Toothed racks drive a robot carriage along a steel bed. Design the ledge that holds two of them end to end on the upright side of a beam. We need 240 a year.

Distances are from the rack's back and underside.

- Each rack is 24 x 24 x 1,000 mm. M6 screws stand 8 mm from the back, every 125 mm, the first 62.5 mm from the end, and reach 13 mm below the rack.
- Two 6 mm dowels per rack stand 8 mm from the back, 32 mm from each end, and reach 12 mm down.
- The beam's face is 6 mm behind the rack. It is flat up to the level of the rack's underside; above that the beam's corner rounds away with a 12 mm radius.
- The pinion's tips come within 20 mm of the back, and its lower end passes 1 mm below the rack.
- Peak forces, when the carriage hits its end buffers: 9,000 N along the rack, 3,500 N toward the beam, 3,200 N up or down.
- Rack faces true within 0.02 mm.

The tooth force pushes the rack back and down as well as along, so the ledge needs a floor and a back wall, both straight after welding. I weld on 25 x 25 mm S235 bar, 2,000 mm long, and mill it afterwards.

The back wall is 6 mm thick, which fills the gap to the beam's flat face, and rises 5 mm behind the rack to take the 3,500 N. Those 5 mm stand free, as the beam's corner falls back by up to 1.1 mm there. Even if only 50 mm of the wall's length took the force, at its top edge, it would bend at 3,500 × 5 / (50 × 6² / 6) = 58 MPa, and S235 yields at 235 MPa. Below the rack the bar is 20 mm high. That gives the M6 screws 13 mm of thread and leaves room for dowel holes 14 mm deep. Two dowels could hold the force along the rack alone: 9,000 / (2 × 28.3) = 159 MPa in shear.

The free edge would stand only 1 mm from the pinion's tips, at a height the pinion reaches. A 4 x 4 mm rebate along it widens that gap to 5 mm.

The part in CadQuery (millimetres):

```python
"""Rack seat. x = 0 is the beam's face, 6 mm behind the rack's back; z = 0 is the bar's underside, 20 mm below the rack's; the two racks meet at y = 0."""

import cadquery as cq

BED_L = 4000
LEDGE_L = BED_L // 2
RACK_L = 1000
RACK_HOLES, RACK_PINS = [(8, 125 * (k + 0.5)) for k in range(8)], [(8, 32), (8, RACK_L - 32)]
LEDGE_W, LEDGE_BAR, LEDGE_H, LEDGE_LIP = 25, 25, 20, 6
LEDGE_REBATE = 4  # milled along the seat's free edge, where the pinions' tips pass


def both_racks(points):
    return [(LEDGE_LIP + x, y - RACK_L * k) for k in (1, 0) for x, y in points]


edge, floor = LEDGE_W - LEDGE_REBATE, LEDGE_H - LEDGE_REBATE

result = (
    cq.Workplane("XZ")
    .polyline([(0, 0), (LEDGE_W, 0), (LEDGE_W, floor), (edge, floor), (edge, LEDGE_H), (LEDGE_LIP, LEDGE_H), (LEDGE_LIP, LEDGE_BAR), (0, LEDGE_BAR)])
    .close()
    .extrude(LEDGE_L / 2, both=True)
    .copyWorkplane(cq.Workplane("XY", origin=(0, 0, LEDGE_H)))
    .pushPoints(both_racks(RACK_HOLES))
    .hole(6)
    .pushPoints(both_racks(RACK_PINS))
    .hole(6, 14)
)
```
